The main plate of a press tool's lower half carries the dies and guides; 4 are needed a year. Datum: plate centre, top face, strip running toward +x.

- Die stack on top: 760 mm wide, 790 mm at the exit, from x = -1105 to 1130. Punching load 600 kN between x = 286 and 654, of which 312 kN pierces holes up to x = 464; slugs and oil drop through.
- Supports below: 60 mm bars across at x = -1110, -436, 8, 769 and 1110; short ones at 404 (outside y = ±210) and 535 (middle).
- Six 63 mm guide pillars, pressed in: y = 462 at x = -825, -110, 866; y = -462 at x = -535, 105, 932.
- Feed roller, 150 x 606 mm, axis at x = -1126, 1 mm above the face; its arms reach y = ±339 and x = -1106.
- An air cylinder's foot at x = 600 to 708, y = 443 to 534, stands 38 mm below the face.
- Air valves hang at the +y edge, x = 44 to 366.
- Six 70 mm stop blocks are screwed to the face: y = ±438 at x = -1062 and 1108, y = ±422 at x = 10. Two 70 mm side keys at x = -697, y = ±415 are let in 10 mm.
- The dies hold 38 sprung lifters, whose springs reach down into the plate and rest on M24 plugs screwed in from below. Twelve 40 mm guide posts of the upper half dip into the top face.
- The 3.8 t tool is craned by M36 eye bolts.

Everything is located from this plate, so its bores should come from one set-up. I mill it from C45 plate, stress relieve it after roughing, bore it on the portal mill and grind both faces.

It measures 2300 x 1100 x 90 mm. Between the bar at x = 8 and the short one at 535 the clear span is 467 mm. As a simple beam under the 312 kN share that pierces there, the plate sags about 0.05 mm.

The pillar bores keep 56 mm of steel to the long edges. The roller hangs 74 mm below the top face, so its bay goes right through, with 7 mm of room at each end. A wider step, also cut right through but only 46 mm in from the edge, clears the arms. The cylinder's pocket stops at 38 mm depth and keeps 52 mm of floor for threads. Slug holes are 10 mm.

Four M36 threads, 60 mm deep, sit at half thickness in the long edges at x = ±995. Inside corners have a 10 mm cutter radius.

CAD program (CadQuery, mm):

```python
"""Shoe. Origin at the centre of the underside; the top face, the brief's datum, is at z = 90."""

import math
import cadquery as cq


def both(*places):
    """Each place and its twin on the other side of the strip's centre line."""
    return [(x, side * y) for x, y in places for side in (1, -1)]


# pitch, clear, cbore, head, key
M = {4: (0.7, 4.5, 8, 7, 3), 6: (1, 6.6, 11, 10, 5), 8: (1.25, 9, 15, 13, 6),
     10: (1.5, 11, 18, 16, 8), 12: (1.75, 13.5, 20, 18, 10), 16: (2, 17.5, 26, 24, 14),
     20: (2.5, 22, 33, 30, 17), 24: (3, 26, 40, 36, 19), 36: (4, 39, 58, 54, 27)}
FEED = 190
PLATE_T = 40
RISER_H = 90
BACKING_T = 25
SHOE_L, SHOE_W, SHOE_T, SHOE_CORNER, SHOE_BEVEL, MILL_R = 2300, 1100, 90, 20, 5, 10
SHOE_Z = PLATE_T + RISER_H
SHOE_TOP = SHOE_Z + SHOE_T
PLATE_W = 1070
RISER_X = (-1110, -436, 8, 769, 1110)
RISER_SCREW_Y = 503
RISER_CBORE = 30
SHORT_RISER_X, SHORT_RISER_L, SHORT_RISER_HOLES = 404, 325, (240, RISER_SCREW_Y)  # clear of the slugs
SHORT_RISER_Y, CENTRE_RISER_X = (PLATE_W - SHORT_RISER_L) / 2, 535  # a third one stands under the dimpling
RISER_SCREWS = ([(x, y) for x, far in zip(RISER_X, (408, 444)) for y in (far, -RISER_SCREW_Y)]
                + both((RISER_X[2], RISER_SCREW_Y), (RISER_X[3], 408), (RISER_X[4], RISER_SCREW_Y)))
SHOE_SCREWS = (RISER_SCREWS + both(*[(SHORT_RISER_X, y) for y in SHORT_RISER_HOLES])
               + [(CENTRE_RISER_X, y - SHORT_RISER_Y) for y in SHORT_RISER_HOLES])
SETTING_HOLES, TAG_HOLES = both((1037, 493)), [(-917, -502), (-846, -502)]
EYE_X, EYE_DEPTH = (-995, 995), 60  # M36 for DIN 580 eye bolts, 54 long
DIE_W = 760
EDGE_Y, SMALL_Y, GUIDE_Y, LIFTER_Y, PILOT_Y = 355, 360, 343, 310, 281  # rows along the edges
OUTER_Y, INNER_SCREW_Y, INNER_Y = 178, 135, 120  # rows under the strip
DIE_SCREWS = (both(*[(x, EDGE_Y) for x in (-1080, -702, -400, -352, -85, 183, 872)])
              + both(*[(x, INNER_SCREW_Y) for x in (-675, 448, 692)])
              + [(x, 0) for x in (-1003, -400, -352, -85, 183, 232)]
              + [(290, EDGE_Y), (545, EDGE_Y), (232, -EDGE_Y), (568, -EDGE_Y), (872, -25)])
DOWEL_D = 12
DOWEL_DEPTH = 25
DOWEL_VENT_D = 8
DIE_DOWELS = both(*[(x, SMALL_Y) for x in (-968, 130, 399, 840)])
POST_D = 40
GUIDES = (both(*[(x, GUIDE_Y) for x in (-928, -490, -250, 785)])
          + [(4, GUIDE_Y), (80, -GUIDE_Y), (336, GUIDE_Y), (322, -GUIDE_Y)])
SHOE_SLUG_D = 10
PILOT_X = -843
BUTTONS = both((PILOT_X, PILOT_Y))
PILOTS = both(*[(PILOT_X + k * FEED, PILOT_Y) for k in range(1, 10)])
FIELD_X, FIELD_COLUMNS, FIELD_ROWS, ROW_PITCH, FIELD_KEEP_OUT = 286, 8, 19, 21, 23
COLUMN_PITCH = FEED / FIELD_COLUMNS  # the first pitch pierces, the second dimples the rims
LIFTERS = both(*[(x, LIFTER_Y) for x in (-808, -427, -318, -52, 141, 259, 519, 835)])
LIFT_PINS = both(*[(x, rows * ROW_PITCH) for x, rows in ((232, 5.5), (476, 8.5), (692, 8.5), (872, 5.5))],  # between rows of dimples
                 *[(x, INNER_Y) for x in (-1003, -400, -352, -85, 183)], (-755, OUTER_Y), (-545, OUTER_Y))
SPRING_BORE = 21
PLUG_L = 25
PILLAR_Y = 462
PILLAR_D = 63
PILLARS = [(x, PILLAR_Y) for x in (-825, -110, 866)] + [(x, -PILLAR_Y) for x in (-535, 105, 932)]
STOPS = both((-1062, 438), (10, 422), (1108, 438))
KEY_D = 70
KEY_SEAT = 10
KEYS = both((-697, (DIE_W + KEY_D) / 2))
ARM_Y = 305
ARM_W = 34
ARM_SCREWS = both((-1030, ARM_Y + ARM_W / 2), (-988, ARM_Y + ARM_W / 2))
SHOE_BAYS = [(-1170, -1040, -310, 310), (-1170, -1104, -350, 350)]  # for roller and arms
BASE_SCREWS = both((1112, 315), (1112, 362), (918, 348))
BASE_DOWELS = both((1035, 345))
CAM_X = 640
CYLINDER_Y = 455
CYLINDER_Z = SHOE_TOP + BACKING_T / 2
CYLINDER_W = 75
FOOT_T = 12
FOOT_X = (-40, 68)
SOLE_THREAD, SOLE_SCREWS = 21, [(55, 12), (55, 68)]
FOOT_DROP = CYLINDER_W / 2 + 1 + FOOT_T
CYLINDER_BAY = (CAM_X + FOOT_X[0] - 4, CAM_X + FOOT_X[1] + 2, CYLINDER_Y - 24, SHOE_W / 2 + 20)
BAY_Y, UNIT_Z, UNIT_THREAD = 500, 180, 12
VALVE_BAY = (32, 378, BAY_Y, SHOE_W / 2 + 20)
REGULATOR_X = 68
VALVE_X = 246
BOX_X = 335
REGULATOR_HOLES, VALVE_HOLES, BOX_HOLES = [(-15, -16), (15, -16)], [(-34, 0), (34, 0)], [(-22, 0), (22, 0)]  # x, z
COVER_SCREWS = [(x0 + x, UNIT_Z + z) for x0, holes in ((REGULATOR_X, REGULATOR_HOLES), (VALVE_X, VALVE_HOLES)) for x, z in holes]
UNIT_SCREWS = COVER_SCREWS + [(BOX_X + x, UNIT_Z + z) for x, z in BOX_HOLES]


class Holes:
    def __init__(self, places, d, depth=None, cbore=None, tap=False, below=False):
        self.places, self.d, self.depth = places, d, depth
        self.cbore, self.tap, self.below = cbore, tap, below


def screw_holes(places, size, sunk):
    pitch, clear, cbore, head, key = M[size]
    return Holes(places, clear, cbore=(cbore, sunk))


def dowel_seats(places, depth=DOWEL_DEPTH):
    """A step keeps the dowel from walking down; it is drawn from above by its thread."""
    return [Holes(places, DOWEL_VENT_D), Holes(places, DOWEL_D, depth)]


GRID = [(FIELD_X + (i + j % 2 / 2) * COLUMN_PITCH, (j - FIELD_ROWS // 2) * ROW_PITCH)
        for j in range(FIELD_ROWS) for i in range(FIELD_COLUMNS)]
DRUM_HOLES = [(x, y) for x, y in GRID if all(math.dist((x + fed, y), p) > FIELD_KEEP_OUT for fed in (0, FEED) for p in DIE_SCREWS + LIFT_PINS)]
DIMPLES = [(x + FEED, y) for x, y in DRUM_HOLES]
DIMPLE_ROWS = {y: [u for u, v in DIMPLES if v == y] for x, y in DIMPLES}
OUTLETS = BUTTONS + PILOTS + DRUM_HOLES + [(max(row), y) for y, row in DIMPLE_ROWS.items()]  # for slugs and oil
SHOE_HOLES = [
    screw_holes(SHOE_SCREWS, 20, RISER_CBORE), Holes(PILLARS, PILLAR_D),
    Holes(DIE_SCREWS + BASE_SCREWS + STOPS, 16, 36, tap=True), Holes(ARM_SCREWS + TAG_HOLES, 10, 20, tap=True),
    *dowel_seats(DIE_DOWELS + BASE_DOWELS), Holes(SETTING_HOLES, 20),
    Holes(KEYS, KEY_D, KEY_SEAT), Holes(KEYS, 20, 42, tap=True),
    Holes(LIFTERS + LIFT_PINS, 24, PLUG_L + 10, tap=True, below=True), Holes(LIFTERS + LIFT_PINS, SPRING_BORE),
    Holes(GUIDES, SHOE_SLUG_D, cbore=(POST_D + 2, 40)), Holes(OUTLETS, SHOE_SLUG_D)]


def bored(body, face, places, d, depth):
    """Round holes from a workplane; a negative depth runs against its normal."""
    return body.copyWorkplane(face).pushPoints(places).circle(d / 2).cutBlind(depth)


def tapped(body, face, places, size, depth, into=-1):
    """Threads at the given places, drilled three pitches deeper."""
    pitch = M[size][0]
    body = bored(body, face, places, size, into * depth)
    return bored(body, face, places, size - pitch, into * (depth + 3 * pitch))


def drill(body, table, top):
    """Cuts a hole table into a plate that lies between z = 0 and top."""
    for row in table:
        face = cq.Workplane("XY", origin=(0, 0, 0 if row.below else top))
        into = 1 if row.below else -1
        if row.cbore:
            body = bored(body, face, row.places, row.cbore[0], into * row.cbore[1])
        if row.tap:
            body = tapped(body, face, row.places, row.d, row.depth, into)
        else:
            body = bored(body, face, row.places, row.d, into * (row.depth or top))
    return body


def pocket(body, bay, floor=0, radius=MILL_R):
    """Mills the rectangle (x from, x to, y from, y to) down to a floor."""
    left, right, near, far = bay
    milled = (
        cq.Workplane("XY", origin=((left + right) / 2, (near + far) / 2, floor))
        .rect(right - left, far - near)
        .extrude(2 * SHOE_T)
        .edges("|Z")
        .fillet(radius)
    )
    return body.cut(milled)


piece = (
    cq.Workplane("XY")
    .box(SHOE_L, SHOE_W, SHOE_T, centered=(True, True, False))
    .edges("|Z")
    .chamfer(SHOE_CORNER)
    .faces(">Z")
    .edges()
    .chamfer(SHOE_BEVEL)
)
for bay in (*SHOE_BAYS, VALVE_BAY):
    piece = pocket(piece, bay)
floor = CYLINDER_Z - FOOT_DROP - SHOE_Z
piece = pocket(piece, CYLINDER_BAY, floor)
piece = tapped(piece, cq.Workplane("XY", origin=(CAM_X, CYLINDER_Y, floor)), SOLE_SCREWS, 10, SOLE_THREAD)
piece = tapped(piece, cq.Workplane("XZ", origin=(0, BAY_Y, -SHOE_Z)), UNIT_SCREWS, 4, UNIT_THREAD, into=1)
for side in (1, -1):
    edge = cq.Workplane("XZ", origin=(0, side * SHOE_W / 2, SHOE_T / 2))
    piece = tapped(piece, edge, [(x, 0) for x in EYE_X], 36, EYE_DEPTH, into=side)
piece = drill(piece, SHOE_HOLES, SHOE_T)

result = piece
```
